A level thruster has to be held over a flat 10 mm plate inside a flooded underwater robot. The thruster offers an upright pad, 29 mm square, whose centre is 54 mm above the plate. The pad has four pilot holes on a 19 mm square, 8 mm deep, for 2.9 mm tapping screws. The propeller's axis is level, runs parallel to the pad's face at the height of its centre, and lies 49 mm in front of it. Thrust is 35 N in either direction along that axis. The plate may be drilled wherever the bracket needs it, and both its faces can be reached. The water is fresh or salt. With four in each robot, 120 are needed a year.

Thrust bends the bracket sideways and, acting 49 mm in front of the pad, also twists it. A plain column 32 mm wide and 22 mm deep takes both easily: 35 N x 47 mm at its root gives 0.4 MPa. It is solid, since a closed hollow would trap powder.

Sintered PA12 suits 120 a year without tooling and doesn't corrode. The column covers the whole pad and leaves 3.4 mm of wall outside the screw bores. Those bores stop 6 mm from the pad, so a 13 mm screw has 7 mm of thread in the thruster.

The foot is 56 mm wide and 7 mm thick. Four M4 bolts pass through it, 44 mm apart along the thrust. That spacing keeps the tipping load near 43 N a side, and gives each 9 mm washer a flat seat between the column's 1.5 mm root radius and the rounded edge.

The model, in CadQuery:

```python
"""Thruster bracket.

The origin is the middle of the thruster's pad: x points away from the thruster, y along the thrust and z up.
The plate's top lies at z = -54; THRUST_Z and CHASSIS_Z are heights above the robot's keel.
"""

import cadquery as cq

THRUST_Z = 102
CHASSIS_Z = 38
CHASSIS_T = 10
FLOOR = CHASSIS_Z + CHASSIS_T
CLEAR_4 = 4.5
MOUNT, MOUNT_FOOT, MOUNT_ROWS, MOUNT_BOLTS, BRACKET_HEAD, PAD_SEAT = (22, 32), (56, 7), (5, 17), 44, 16, 6  # a thruster's column: deep, wide; its foot: wide, thick; its bolts, from the pad and apart
PAD_HOLES = 19


def mirrored(half):
    """A closed outline from its half at positive x."""
    return [*half, *((-x, y) for x, y in half[::-1] if x)]


top = BRACKET_HEAD
rows = MOUNT_ROWS

(deep, wide), (across, thick), foot = MOUNT, MOUNT_FOOT, FLOOR - THRUST_Z
mount = (
    cq.Workplane("YZ")
    .polyline(mirrored([(across / 2, foot), (across / 2, foot + thick), (wide / 2, foot + thick), (wide / 2, top)]))
    .close()
    .extrude(deep)
    .edges("|X and (not <Z)")
    .fillet(1.5)
)
mount = (
    mount.copyWorkplane(cq.Workplane("YZ", origin=(deep, 0, 0)))
    .rarray(PAD_HOLES, PAD_HOLES, 2, 2)
    .cboreHole(3.2, 6.2, deep - PAD_SEAT)
)
mount = (
    mount.copyWorkplane(cq.Workplane("XY", origin=(0, 0, foot + thick)))
    .pushPoints([(x, y) for x in rows for y in (MOUNT_BOLTS / 2, -MOUNT_BOLTS / 2)])
    .hole(CLEAR_4, thick)
)

result = mount
```
